- Holds a magnetic code ring on a robot joint's cable tube, so that a fixed read head can see the output's angle.
- Heights are from the joint's output end.
- Tube: Ø19.98, with a flat 0.2 mm deep centred at 115.7 mm.
- Code ring: 26 mm bore, 36 outside, 1.5 thick; its underside lies at 112 mm.
- The read head's underside is at 114 mm, and its inner edge 14 mm off the axis.
- Another hub turns at 3,000 rpm around and below: its recess is Ø38 with a floor at 110 mm.
- A fixed plate lies above, at 118 mm.
- The 0.5 mm reading gap is set at assembly.
- No load but the ring's weight; 1,500 a year.

The reading gap decides this piece: it must slide on the tube until a feeler gauge fits, and then stay put. A turned 6061 sleeve does that, and being non-magnetic it doesn't disturb the ring.

The bore is 20.02 mm, a close sliding fit. The sleeve is 7 mm long, from 110.5 to 117.5 mm, which leaves 0.5 mm to the fast hub below and to the plate above. Its foot is a disc Ø36 and 1.5 mm thick. The code ring is bonded onto the disc, centred by the Ø25.96 sleeve.

The sleeve's outside also stays 1 mm clear of the read head. Its wall is 3 mm, enough for one M2 set screw that bears on the tube's flat and ends below the surface. With no torque to carry, one is enough.

The model, in CadQuery:

```python
"""Large output hub."""

import cadquery as cq

EDGE = 0.3  # edge break, and lead-in on thin walls
SLIP = 0.02  # off the radius of a pilot or bonded shaft; where that is a bought part, on the radius of its bore
BEARING_PLAY = 0.01  # on the radius of the hub's bore, over the tube's nominal 10 mm
GAP = 0.5  # between faces that must not touch


class LARGE:
    brake_top = 104
    tube_bearing = (20, 27, 4)  # 6704
    output_ring = (13, 18)  # radii of the magnetic ring


TUBE_FLAT_ANGLE = 90
HUB, HUB_DISC, RING, READ_GAP = 6, 2, 1.5, 0.5  # encoder hubs and rings; each hub is set to its read head with a feeler gauge
READ_HEAD = (9, 14, 4)


def ring_z(s):
    """The face on which both magnetic rings lie."""
    return s.brake_top + HUB + HUB_DISC


def encoder_z(s):
    return ring_z(s) + RING + READ_GAP + READ_HEAD[2]


(inner, outer), bore = LARGE.output_ring, LARGE.tube_bearing[0] / 2 + BEARING_PLAY
foot, top = ring_z(LARGE) - RING, encoder_z(LARGE) - GAP

disc = cq.Workplane("XY", origin=(0, 0, foot)).circle(outer).circle(bore).extrude(RING)
sleeve = cq.Workplane("XY", origin=(0, 0, foot)).circle(inner - SLIP).circle(bore).extrude(top - foot)

set_screw = (
    cq.Workplane("YZ", origin=(inner, 0, ring_z(LARGE) + RING + 2.2))
    .circle(2 / 2)
    .extrude(-(inner - LARGE.tube_bearing[0] / 2 + 0.5))
    .rotate((0, 0, 0), (0, 0, 1), TUBE_FLAT_ANGLE)
)

result = (
    disc.union(sleeve)
    .faces(">Z").edges().chamfer(EDGE)
    .faces("<Z").edges(cq.selectors.RadiusNthSelector(0)).chamfer(EDGE)
    .cut(set_screw)
)
```
